Hair winds round the brushes of a robot vacuum, and the owner needs a small hand tool, kept in the robot, to comb it out and pull it off. It lies in a pocket of 18.6 x 44.6 mm, 4.7 mm deep, with a lid 6.3 mm above the pocket's floor, and must be easy to pick out with a finger; a hand combs with about 10 N. Half a million are made a year.

The pocket sets the outline: 18 x 44 mm leaves 0.3 mm all round. A flat ABS piece from a plain two-plate mould is enough, as nothing on it is undercut.

One end is a comb of five teeth, 1.6 mm wide and 2 mm thick, with 1.9 mm gaps. They stand 12 mm out of the body. If the 10 N is shared, each takes 2 N, and bent sideways its root sees 6 × 2 × 12/(2 × 1.6²) = 28 MPa, which ABS carries.

Near the other end a slanted notch runs in from the edge, 4 mm wide at its mouth and about 2 mm at its end. It hooks under a wound strand and draws it into the narrow end. The body is 2.4 mm thick, and a cross rib rises to 4.5 mm. The rib gives the finger a hold and still lies below the pocket's rim.

The part in build123d (millimetres):

```python
"""Cleaning tool."""

from build123d import *

DRAFT = 0.6
LAND = 3                                    # tallest wall that goes without draft
TOOL = (18, 44)


def outline(*points):
    """A polygon; a third number rounds that corner."""
    turning = sum(a[0] * b[1] - b[0] * a[1] for a, b in zip(points, points[1:] + points[:1]))
    face = Face(Wire.make_polygon([p[:2] for p in (points if turning > 0 else points[::-1])]))
    for x, y, r in (p for p in points if len(p) > 2 and p[2]):
        face = face.fillet_2d(r, [face.vertices().sort_by_distance((x, y, 0))[0]])
    return face


def rect(x0, x1, y0, y1, r=0):
    return outline((x0, y0, r), (x1, y0, r), (x1, y1, r), (x0, y1, r))


def tile(w, h, at=(0, 0), r=0):
    return rect(at[0] - w / 2, at[0] + w / 2, at[1] - h / 2, at[1] + h / 2, r)


def prism(sketch, z0, z1, draft=None, on=Plane.XY):
    """The sketch, lying at z0, drawn to z1 and narrowing by its draft."""
    draft = (DRAFT if abs(z1 - z0) > LAND else 0) if draft is None else draft
    solids = []
    for face in (f for item in (sketch if isinstance(sketch, list) else [sketch]) for f in item.faces()):
        solid = extrude(Pos(0, 0, z0) * face, amount=abs(z1 - z0), dir=(0, 0, z1 - z0), mode=Mode.PRIVATE).solid()
        if draft:
            sides = [f for f in solid.faces() if abs(f.normal_at().Z) < 0.5]
            solid = solid.draft(sides, Plane((0, 0, z0), z_dir=(0, 0, z1 - z0)), draft)
        solids.append(on.location * solid)
    return solids[0] if len(solids) == 1 else solids


def pad(sketch, z0, z1, draft=None, on=Plane.XY):
    add(prism(sketch, z0, z1, draft, on))


w, length = TOOL
with BuildPart() as tool:
    pad(rect(-w / 2, w / 2, -length / 2, 10, 2) - outline((w / 2, -12), (w / 2, -8), (1, -17), (2.5, -18.5)), 0, 2.4)
    pad([rect(x - 0.8, x + 0.8, 9, length / 2, 0.5) for x in (-7, -3.5, 0, 3.5, 7)], 0, 2)
    pad(tile(10, 1.6, (0, 0)), 2.4, 4.5)

result = tool.part
```
